Under a chain hoist, stops on the chain push a flat lever up at either end of travel, and it tips onto a limit switch. This part ties the lever to its pivot and keeps the chain's force off the switches. Measures are in mm from the pivot's axis.

- Pivot: a 4 mm pin in a fork 30.6 wide.
- Lever: 2 mm steel sheet, top face 7.5 below the axis, reaching 32 forward and 53.5 back. It has 20 mm holes for the load fall, 18 in front, and the slack run, 39.5 behind.
- Fixed plate: flat, 6.5 above the axis.
- Swing: 7° each way, then a firm stop.
- Chain guide: a 24 mm round nose about the load fall, ending 1 below the axis.
- Free width between switches and springs, centred on the chain: 39.
- Push at either fall: 194 N; if a switch fails at full speed, an estimated 3 to 5 kN, to be tested.
- Yearly need: 4,000.

The lever has to stop after 7° without leaning on a switch, so this part is both its bearing and its end stop. It is a channel of 2 mm DC01 sheet, laser-cut, bent and spot-welded along the lever, which it also stiffens.

The flanges' upper edges slope down by 7° to front and rear, along lines 6.5 mm from the pivot. At full swing an edge therefore lies flat on the fixed plate. The front edge lands from 11.9 to 31.4 mm ahead of the pivot and the rear one from 11.9 to 53.1 mm behind it. Each chain run pushes within its landing, so the force goes straight into the plate and hardly loads the pin. At 5 kN the front edges bear 5,000 / (2 × 2 × 19.5) = 64 N/mm² on average. At full swing, though, the load fall pushes only 6 mm from their end nearest the pivot, so the pressure peaks there at about 2 × 5,000 / (2 × 2 × 3 × 6) = 139 N/mm², barely under the 140 at which the softest DC01 yields.

The channel is 36 mm wide outside, which leaves 0.7 mm beside the fork and 4 mm beside the guide's nose. The 4.1 mm pin holes are drilled in line after bending, since bending would shift them.

CAD program (CadQuery, mm):

```python
"""Lever saddle. Spot-welded along the limit lever. Its sloping flanges stop flat on the fixed plate, so that no pull of the chain reaches a switch.
The origin lies on the load fall, 18 in front of the pivot's axis and 82.5 above it; y points to the rear and z up."""

import cadquery as cq
from math import cos, hypot, pi, radians, sin, sqrt, tan


def polar(radius, angle, centre=(0, 0)):
    return (centre[0] + radius * cos(radians(angle)), centre[1] + radius * sin(radians(angle)))


PAD_Z = -74
WIRE = 4
PITCH = 12
POCKETS = 5
PITCH_R = hypot(PITCH / sin(pi / 2 / POCKETS), WIRE / cos(pi / 2 / POCKETS)) / 2
UPRIGHT_R = sqrt(PITCH_R ** 2 - ((PITCH - WIRE) / 2) ** 2)
WHEEL = (UPRIGHT_R, -24)
SLACK_ANGLE = 90 / POCKETS
SHEET = 2
LEVER_PIVOT = (18, -82.5)
LEVER_Z = -92
LEVER_SWING = 7
LEVER_NOSE = 14
LEVER_EYE = 20
SADDLE_HALF = 18
LEVER_SADDLE = (SADDLE_HALF, LEVER_Z + SHEET, LEVER_PIVOT[1] + 5)
PIVOT_HOLE = 4.1

SLACK_RUN = 5 * PITCH + WIRE
SLACK_Y = polar(SLACK_RUN, SLACK_ANGLE - 90, polar(PITCH_R, SLACK_ANGLE, WHEEL))[0]

(half, back, tips), (y, z), swing = LEVER_SADDLE, LEVER_PIVOT, radians(LEVER_SWING)
ridge, ends = z + (PAD_Z - SHEET - z) / cos(swing), (-LEVER_NOSE, SLACK_Y + LEVER_NOSE)
front, rear = ((end, ridge - abs(end - y) * tan(swing)) for end in ends)
knee = (ridge - tips) / tan(swing)
inner = back + SHEET

# The bent U, inside radius SHEET
channel = (
    cq.Workplane("XZ", origin=(0, ends[1], 0))
    .polyline([
        (-half, tips), (-half, back), (half, back), (half, tips),
        (half - SHEET, tips), (half - SHEET, inner), (SHEET - half, inner), (SHEET - half, tips),
    ])
    .close()
    .extrude(ends[1] - ends[0])
    .edges("|Y").edges(">>Z[1]").fillet(SHEET)
    .edges("|Y").edges("<Z").fillet(2 * SHEET)
)

# Side view, with the sloping edges of the flanges
side = (
    cq.Workplane("YZ")
    .polyline([(ends[0], back), (ends[1], back), rear, (y + knee, tips), (y - knee, tips), front])
    .close()
    .extrude(half, both=True)
)

eyes = (
    cq.Workplane("XY", origin=(0, 0, back))
    .pushPoints([(0, 0), (0, SLACK_Y)])
    .circle(LEVER_EYE / 2)
    .extrude(SHEET)
)

pivot = cq.Workplane("YZ").center(*LEVER_PIVOT).circle(PIVOT_HOLE / 2).extrude(2 * half, both=True)

result = channel.intersect(side).cut(eyes).cut(pivot)
```
